Once the coils are in a motor's stator, each slot mouth must be closed so that no wire can drop into the air gap.

1. The mouth is 2.8 mm wide. Behind it, tooth tips form a ledge at radius 44 mm from the motor axis.
2. The slot is lined with film. Between the film's inner faces there is 6.2 mm at radius 44 mm and 7.8 mm at radius 50 mm. The film's edges end at radius 44 mm.
3. The core is 120 mm long, and the film stands 6 mm out at each end.
4. The part is pushed in along the slot together with the coils, and is then varnished in place.
5. Wires at up to 380 V lie directly against it. The surface path from wire to steel, round the film's edge, must be at least 5 mm.
6. Service at up to 120 °C. Need: 480,000 a year, 24 to a motor.

A flat strip would close the mouth, but the path round the film's edge would be only about its own thickness. I therefore make the part a channel. Its floor lies under the tooth tips and its two legs run 6 mm outward inside the film, to radius 50 mm, which makes the path 6 mm.

The legs spread with the slot, from 6.2 mm across at the floor to 7.8 mm at the tips, so they lie against the film and leave the middle to the wires. The wall is 0.5 mm: stiff enough to be pushed in endwise, and thin enough to cost little slot room. The outer corners are rounded to 1 mm.

The length is 132 mm, flush with the film at both ends, so the overlap holds right to the end of the slot.

PET comes as preformed channel. The section is constant, so each piece is simply sawn to length.

CAD program (OpenSCAD, mm):

```openscad
// Slot wedge. A channel of film under the tooth tips, whose legs lap inside the liner.

$fn = 96;

CORE_L = 120;
SLOTS = 24;
TOOTH_W = 4.8;
SLOT_FROM = 44;
LINER_T = 0.25;
CUFF = 6;        // cuff and lap are the creepage from wire to core
WEDGE_T = 0.5;
WEDGE_LAP = 6;
WEDGE_R = 1;     // outer corners of the channel
eps = 0.01;

function lean(height, angle) = height * tan(angle);

// Half the width of a stator slot between its parallel teeth.
function slot_half(radius, inset = 0) =
    lean(radius, 180 / SLOTS) - (TOOTH_W / 2 + inset) / cos(180 / SLOTS);

// The area within one face of the wedge, from its rounded floor out to the tips of the legs.
module wedge_side(inset, tip) {
    centre = SLOT_FROM + WEDGE_R;
    high = slot_half(tip, LINER_T + inset);
    hull() {
        for (side = [-1, 1])
            translate([centre, side * slot_half(centre, LINER_T + WEDGE_R)])
                circle(r = WEDGE_R - inset);
        polygon([[tip, high], [centre, 0], [tip, -high]]);
    }
}

module wedge_section() {
    difference() {
        wedge_side(0, SLOT_FROM + WEDGE_LAP);
        wedge_side(WEDGE_T, SLOT_FROM + WEDGE_LAP + eps);
    }
}

linear_extrude(height = CORE_L + 2 * CUFF)
    wedge_section();
```
